First gear on the motor of a toy gearbox, running at up to 13,000 rpm in light grease. 80,000 a year.

Datum is the bulkhead face that the motor shaft comes through. The shaft is steel, 1.0 mm, knurled, and ends 2.2 mm from that face. The rotor floats 0.15 mm either way. Your gear drives a 24-tooth wheel at 3:1: module 0.5, 20°, profile shift -0.25, tip radius 6.3 mm. That wheel's teeth lie from 0.3 to 1.9 mm, and its shaft is 7.92 mm away, or 8.0 when load takes up the play. The teeth of another gear begin at 2.45 mm and must not be touched.

Stalled torque is 1.3 mN m. The gear must never slip on the shaft, and it is pushed on in one stroke at the factory.

A 3:1 ratio against 24 teeth makes this an 8-tooth gear. So few teeth have thin roots, so it takes the opposite profile shift, +0.25, and 0.15 mm root fillets. Its root radius of 1.5 mm leaves 7.92 - 6.3 - 1.5 = 0.12 mm under the wheel's tips at the closest setting.

It is 1.6 mm wide, exactly the wheel's width, and lies in the same plane. That leaves 0.3 mm to the bulkhead and 0.55 mm to the next gear, both more than the rotor's float.

The tooth load is small: 1.3 / 2 = 0.65 N at the pitch radius. The bore is 0.95 mm, held to 0.03 either way, so at least 0.02 mm of overlap remains for the knurl to bite. A small cone at the back guides the shaft in.

In light grease and at this small load, acetal can run against the acetal wheel. Teeth and bore are formed in the same mould half, which keeps them concentric.

The part in FreeCAD (millimetres):

```python
"""Motor pinion. Its back is on z = 0, which lies 0.3 mm from the bulkhead face; +z points away from the motor."""

import FreeCAD as App
import Part
from FreeCAD import Vector
from math import acos, asin, cos, degrees, pi, radians, sin, sqrt, tan

PITCH = 8.0
SHAFT_D = 1.0
MODULE, PINION_TEETH, WHEEL_TEETH, SHIFT, BACKLASH = 0.5, 8, 24, 0.25, 0.06
PINION_TIP, WHEEL_TIP, TIP_CLEARANCE, ROOT_FILLET = 2.55, 6.3, 0.2, 0.15
CENTRES = MODULE * (PINION_TEETH + WHEEL_TEETH) / 2
GEAR_WHEEL_W = 1.6
MOTOR_PINION_W = GEAR_WHEEL_W
SHAFT_GRIP = 0.05
SIDES = (-1, 1)


def polar(angle, radius):
    return Vector(radius * cos(radians(angle)), radius * sin(radians(angle)), 0)


def gear_outline(teeth, shift, tip, root):
    """Involute teeth of 20 degrees with filleted roots, one of them on +x."""
    pitch, pressure = MODULE * teeth / 2, radians(20)
    base = pitch * cos(pressure)
    involute = lambda a: tan(a) - a
    thick = MODULE * (pi / 2 + 2 * shift * tan(pressure)) - BACKLASH
    half = lambda r: degrees(thick / (2 * pitch) + involute(pressure) - involute(acos(min(base / r, 1))))
    radii = (base, (base + tip) / 2, tip)
    # The root fillets touch the root circle at foot and the radial flanks at radius flank
    centre = root + ROOT_FILLET
    foot = half(base) + degrees(asin(ROOT_FILLET / centre))
    flank = sqrt(centre**2 - ROOT_FILLET**2)
    edges = []
    for k in range(teeth):
        at, step = k * 360 / teeth, 360 / teeth
        sides = []
        for s in SIDES:
            start, end = polar(at + s * foot, root), polar(at + s * half(base), flank)
            c = polar(at + s * foot, centre)
            out = (start - c) + (end - c)
            middle = c + out * (ROOT_FILLET / out.Length)
            sides.append([
                Part.Arc(start, middle, end).toShape(),
                Part.LineSegment(end, polar(at + s * half(base), base)).toShape(),
                Part.Arc(*[polar(at + s * half(r), r) for r in radii]).toShape(),
            ])
        # Up one side of the tooth, over the tip, down the other side and along the root
        edges += sides[0]
        edges.append(Part.Arc(polar(at - half(tip), tip), polar(at, tip), polar(at + half(tip), tip)).toShape())
        edges += reversed(sides[1])
        edges.append(Part.Arc(polar(at + foot, root), polar(at + step / 2, root), polar(at + step - foot, root)).toShape())
    return Part.Face(Part.Wire(edges))


def pinion_teeth():
    return gear_outline(PINION_TEETH, SHIFT, PINION_TIP, CENTRES - WHEEL_TIP - TIP_CLEARANCE)


pinion = pinion_teeth().extrude(Vector(0, 0, MOTOR_PINION_W))
pinion = pinion.cut(Part.makeCylinder((SHAFT_D - SHAFT_GRIP) / 2, PITCH, Vector(0, 0, -PITCH / 2)))
pinion = pinion.cut(Part.makeCone(SHAFT_D / 2 + 0.1, SHAFT_D / 2 - 0.1, 0.2))

result = pinion
Part.show(result)
```
